Each of these 800 blocks a year guides a vertical 40 mm post that keeps a pallet shuttle's lifting strip upright over a 40 mm stroke, among dust and splinters. With the post's axis and the rail's height as datum, a 15 mm steel wall, reachable from behind, stands 38 mm to one side; on the other side a 22 mm axle crosses at 37.5 mm, 50 mm up, and the room is 32 mm to each side along the axle and from 20 to 116 mm in height. The lowered post reaches from 16 to 116 mm, an off-centre load twists it with up to 280 N m in the plane parallel to the wall, and the block must lift straight out for service once it is released from behind.

A post that is twisted needs a long guide. The block is 74 mm high, from 40 to 114 mm, and holds two PTFE-lined bushes of 30 mm that span 70 mm, with a wiper on top against dust. With the strip raised, the post keeps 14 mm in the lower bush. Its load is then about 280 / 0.032 = 8.8 kN, or 16 MPa, which such a bush bears.

The foot reaches 25 mm toward the axle and leaves 1.5 mm. Above the axle the block widens to 30 mm, because the 50 mm wiper seat would otherwise break through.

Four M8 screws from behind clamp it. Two 6 mm dowels, 40 mm apart, fix its place; they have a thread to be drawn by, which frees the block to lift. It is milled from C45, with the bores and the mounting face cut in one set-up, so that the post stands parallel to the wall.

The part in FreeCAD (millimetres):

```python
"""Guide block. Its foot is stepped back beside the axle.
The post's axis is x = y = 0, and +x points to the wall; z = 0 is the block's underside, 40 above the rail."""

import FreeCAD as App
import Part
from FreeCAD import Vector

CROSS_X = 484
DOWEL_L = 20
PULL_SEAT_D = 5.99
LEAD = 0.5
POST_X = 446
GUIDE_H = 74
GUIDE_W = 58
GUIDE_NOSE = (25, 30)
GUIDE_STEP = 24
GUIDE_SCREW_Y = 20
GUIDE_SCREW_Z = (8, 62)
BUSH_D = 44
WIPER_D = 50
WIPER_T = 4
THREADS = {3: (0.5, 2.5, 3.4), 4: (0.7, 3.3, 4.5), 5: (0.8, 4.2, 5.5), 6: (1, 5, 6.6), 8: (1.25, 6.8, 9), 10: (1.5, 8.5, 11)}  # pitch, tap drill, clearance


def both(size):
    return -size, size


def drill(d, depth, at, along):
    """A blind hole with a drill tip."""
    r = d / 2
    return [Part.makeCylinder(r, depth, at, along),
            Part.makeCone(r, 0, 0.6 * r, at + along * depth, along)]


def tapped(size, depth, at, along):
    pitch, core, _ = THREADS[size]
    return [Part.makeCylinder(size / 2, depth, at, along)] + drill(core, depth + 3 * pitch, at, along)


def reamed(d, at, along):
    """For dowels: blind."""
    return drill(d, DOWEL_L / 2 + 2, at, along)


def bore(d, top, depth):
    """A fitting bore, with a lead-in at its mouth."""
    r = d / 2
    return [Part.makeCylinder(r, depth, Vector(0, 0, top - depth)),
            Part.makeCone(r, r + LEAD, LEAD, Vector(0, 0, top - LEAD))]


def through_bore(d, thick):
    """A fitting bore, with a lead-in at both ends."""
    r = d / 2
    return bore(d, thick, thick) + [Part.makeCone(r + LEAD, r, LEAD)]


GUIDE_DOWEL_Z = sum(GUIDE_SCREW_Z) / 2
GUIDE_BACK, WIPER_Z = CROSS_X - POST_X, GUIDE_H - WIPER_T
TO_POST = Vector(-1, 0, 0)

GUIDE_HOLES = []
for y in both(GUIDE_SCREW_Y):
    # cross member
    for z in GUIDE_SCREW_Z:
        GUIDE_HOLES += tapped(8, 13, Vector(GUIDE_BACK, y, z), TO_POST)
    # dowels
    GUIDE_HOLES += reamed(PULL_SEAT_D, Vector(GUIDE_BACK, y, GUIDE_DOWEL_Z), TO_POST)


def guide_body(nose, z, height):
    """A length of the block, with its nose corners rounded."""
    body = Part.makeBox(nose + GUIDE_BACK, GUIDE_W, height, Vector(-nose, -GUIDE_W / 2, z))
    corners = [e for e in body.Edges if e.BoundBox.ZLength > height / 2 and e.CenterOfMass.x < 0]
    return body.makeFillet(12, corners)


foot = guide_body(GUIDE_NOSE[0], 0, GUIDE_STEP)
head = guide_body(GUIDE_NOSE[1], GUIDE_STEP, GUIDE_H - GUIDE_STEP)
block = foot.fuse(head).removeSplitter()
block = block.cut(bore(WIPER_D, GUIDE_H, WIPER_T))
block = block.cut(through_bore(BUSH_D, WIPER_Z))
block = block.cut(GUIDE_HOLES)

result = block.removeSplitter()
Part.show(result)
```
